Job: join a drone's front landing leg to the underside of its frame, one on each side, 1,000 a year.

The datum is the point where the leg's axis meets the frame's flat face. The leg is an aluminium tube, 25 mm outside and 1.5 mm thick, at 25.6 degrees to the face's normal. Its end can be cut and cross-drilled to suit you. The face has four M5 threads at 11 mm either way in the direction of the lean and 22 mm either way across it. Going down, the leg leans toward the nose and outboard; on the face, that direction lies 20.5 degrees off the aircraft's length.

When one foot lands first it carries 706 N, the whole loaded weight. The foot stands 78 mm outboard of the datum, so count on 55 N m of bending across the aircraft, with no help from the brace between the legs. The leg must come off for replacement. It gets wet and is washed down.

The awkward feature is the 25.6 degree angle between leg and frame. An investment casting in A356 gives it directly; only the holes are then drilled, in a jig.

The bracket is a sleeve on a 36 x 56 x 5 mm flange. The sleeve is 32 mm outside and 25.5 mm inside, so the tube slides in with 0.5 mm of play over 41 mm. A narrower 21 mm bore runs on through the flange and leaves a shoulder for the tube's end.

The 55 N m bends the sleeve with 55,000 / 1,920 mm3 = 29 MPa. The screws' pattern is turned with the lean, 20.5 degrees off the aircraft's length, so they take 55 x cos 20.5 = 51.5 N m across 44 mm and 55 x sin 20.5 = 19.3 N m across 22 mm. Shared by two screws each time, that pulls the worst one with 585 + 439 = about 1,020 N. Even a soft stainless M5 screw holds 14.2 mm2 x 210 MPa = 2,980 N before it yields.

One M5 bolt through sleeve and tube holds the leg. It runs in the direction of the lean, so its holes lie away from the fibres that the sideways bending loads most. A 12 mm boss gives it flat seats.

The model, in OpenSCAD:

```openscad
// Leg bracket front.

$fn = 96;

FOLD_TILT = 7;  // the fold axes lean toward the nose
PLUG_PLAY = 0.25;
SKID_D = 25;
SKID_SPLAY = 8.5;
SKID_TOE = 2;
FRONT_LEAN = 17.3;
SLEEVE_D = 32;
SLEEVE_DRAIN = 21;
SLEEVE_FROM = 13;
SLEEVE_TO = 54;
SLEEVE_BOLT = 39;
BRACKET_FLANGE = [36, 56, 5];
BRACKET_SCREWS = [11, 22];
SIDES = [1, -1];
BRACKET_PAD = SLEEVE_D / 2 + 1;
eps = 0.01;

// The plane of a hoop: x along the ground tube, y up the legs.
along = [cos(SKID_TOE), -sin(SKID_TOE), 0];
up = [0, 0, cos(SKID_SPLAY)] - cross([0, 0, 1], along) * sin(SKID_SPLAY);

// The leg's angle to the normal of the frame's flat face.
way = along * sin(FRONT_LEAN) + up * cos(FRONT_LEAN);
down = [sin(FOLD_TILT), 0, -cos(FOLD_TILT)];
flange_tilt = acos(-way * down);

bore = SKID_D / 2 + PLUG_PLAY;

module on_flange() {
    rotate([0, -flange_tilt, 0]) children();
}

// A round boss or hole across the sleeve, along x.
module rod(d, from, to) {
    translate([from, 0, SLEEVE_BOLT])
        rotate([0, 90, 0])
            cylinder(d = d, h = to - from);
}

module sleeve(r = 1.5) {
    difference() {
        rotate_extrude()
            polygon([
                [0, -12],
                [SLEEVE_D / 2, -12],
                for (a = [0 : 5 : 90])
                    [SLEEVE_D / 2 - r + r * cos(a), SLEEVE_TO - r + r * sin(a)],
                [0, SLEEVE_TO]
            ]);
        on_flange()
            translate([-30, -30, -29])
                cube([60, 60, 30]);
    }
}

module flange(r = 6) {
    on_flange()
        linear_extrude(BRACKET_FLANGE[2])
            offset(r)
                square([BRACKET_FLANGE[0] - 2 * r, BRACKET_FLANGE[1] - 2 * r], center = true);
}

module sleeve_bore() {
    rotate_extrude()
        polygon([
            [0, -20],
            [SLEEVE_DRAIN / 2, -20],
            [SLEEVE_DRAIN / 2, SLEEVE_FROM],
            [bore, SLEEVE_FROM],
            [bore, SLEEVE_TO - 1],
            [bore + 1, SLEEVE_TO],
            [bore + 1, SLEEVE_TO + eps],
            [0, SLEEVE_TO + eps]
        ]);
}

module leg_bracket_holes() {
    on_flange()
        for (a = SIDES, b = SIDES)
            translate([a * BRACKET_SCREWS[0], b * BRACKET_SCREWS[1], -1])
                cylinder(d = 5.5, h = BRACKET_FLANGE[2] + 2);
    rod(5.3, -BRACKET_PAD - 1, BRACKET_PAD + 1);
}

difference() {
    union() {
        sleeve();
        flange();
        rod(12, -BRACKET_PAD, BRACKET_PAD);
    }
    sleeve_bore();
    leg_bracket_holes();
}
```
